This door closes the front of a field robot's electrical cabinet against rain and dust, and comes off for service. The cabinet's front is 1000 mm wide and 600 mm high, with a flat rim 26 mm wide all round. Its M4 threads lie 17 mm in from the outside: at mid-height and 250 mm above and below it on each side, and 100 and 300 mm either side of the middle along top and bottom. A closed-cell foam gasket 3 mm thick lies between, to be squeezed to 2 mm. Cable entries on the cabinet's ends stop 20 mm behind the rim. A rail of the body runs 50 mm in front of the rim across the whole width, and its top lies 30 mm above the cabinet's underside. One of each robot's two cabinets holds a 230 V charger. The yearly need is 24.

Water that runs down the cabinet must not reach the gasket's edge, so the door is a shallow tray with 16 mm lips all round. They lap 12 mm over the cabinet's top, floor and ends, with 2 mm of clearance, and stop 8 mm short of the cable entries. This makes the door 1008 mm wide and 608 mm high. The lips also stiffen the edges between screws. Flat sides would keep it to two folds and no corner welds, but they would leave the gasket's edge there bare to water that runs down the cabinet's ends. So it has four folds, and its four corners are welded and ground flush. Water that lies on the cabinet's flat top can still creep under the top lip, and there the squeezed foam has to hold it back.

It is laser-cut and folded from 2 mm 5052, TIG welded at the corners and powder coated. Coating and foam would part the door from the cabinet's earth, and one cabinet holds a 230 V charger. So a ring 10 mm across is masked and stays bare on the outside round the middle hole of one side, with a serrated washer under that screw. Foam alone would give the washer too little force to bite, so this screw also gets a metal spacer 2 mm long and 8 mm across in the foam, and no threadlocker. I ask the gasket's designer for an 8 mm hole there to take the spacer. Fourteen 4.5 mm holes match the threads in the rim. No two neighbouring screws are more than 250 mm apart. With a lip along every edge, that keeps the squeeze on the foam even; flat sides would be too soft for it. At about 0.03 N/mm² the foam loads its 26 mm of width with 0.8 N/mm, and a flat strip 100 mm wide, clamped at screws 250 mm apart, would bow by 0.8 × 250⁴ / (384 × 70,000 × 67) = 1.7 mm if that load stayed. It fades as the strip gives way, but midway between screws at least 1.7 / (1 + 1.7) = 0.6 mm of the 1 mm of squeeze would still be lost. The side lips bring this under 0.1 mm.

I leave out hinges: the body's rail stands in front of the door's lower edge and would stop it from swinging. Lifted off, it frees the whole front.

CAD program (build123d, mm):

```python
"""Cabinet door. It is drawn lying flat with its front up: x runs across, y up the cabinet and z out of it, from the middle of the door's inner face."""

from functools import cache
from build123d import *

CABINET = (1000, 250, 600)
DOOR_SHEET = 2
DOOR_RETURN = 16
UP = (0, 0, 1)
UNDER = (Align.CENTER, Align.CENTER, Align.MAX)
CLEAR = {3: 3.4, 4: 4.5, 5: 5.5, 6: 6.6, 8: 9, 10: 11, 12: 13.5, 16: 17.5}


def aim(point, way):
    """A place at the point, with its -z along the way of the drill or screw."""
    return Plane(origin=point, z_dir=-Vector(way)).location


def level(points, z):
    return [(x, y, z) for x, y in points]


def peg(d, length, way, points, mode=Mode.ADD):
    with Locations(*[aim(p, way) for p in points]):
        Cylinder(d / 2, length, align=UNDER, mode=mode)


def drill(d, depth, way, points):
    peg(d, depth, way, points, Mode.SUBTRACT)


SIDE_SCREWS, SILL_SCREWS, CABINET_SCREW_IN = (-250, 0, 250), (-300, -100, 100, 300), 17
CABINET_SCREWS = [spot for s in (-1, 1) for spot in [(s * (CABINET[0] / 2 - CABINET_SCREW_IN), z) for z in SIDE_SCREWS] + [(x, s * (CABINET[2] / 2 - CABINET_SCREW_IN)) for x in SILL_SCREWS]]


@cache
def make_cabinet_door():
    """A folded tray, its corners welded and ground flush. Its lips lap over the cabinet's top, floor and ends."""
    t = DOOR_SHEET
    with BuildPart() as door:
        for over, mode in ((2 * t, Mode.ADD), (t, Mode.SUBTRACT)):  # outside, then inside: how far it stands past the cabinet, which is also its bend radius
            with BuildPart(mode=Mode.PRIVATE) as tray:
                with Locations((0, 0, over - t)):
                    Box(CABINET[0] + 2 * over, CABINET[2] + 2 * over, DOOR_RETURN, align=UNDER)
                fillet(tray.edges().group_by(Axis.Z)[-1], over)
            add(tray.part, mode=mode)
        drill(CLEAR[4], t, UP, level(CABINET_SCREWS, 0))  # outside, a ring 10 across stays bare round the middle hole of one side, for the earth
    return door.part


result = make_cabinet_door()
```
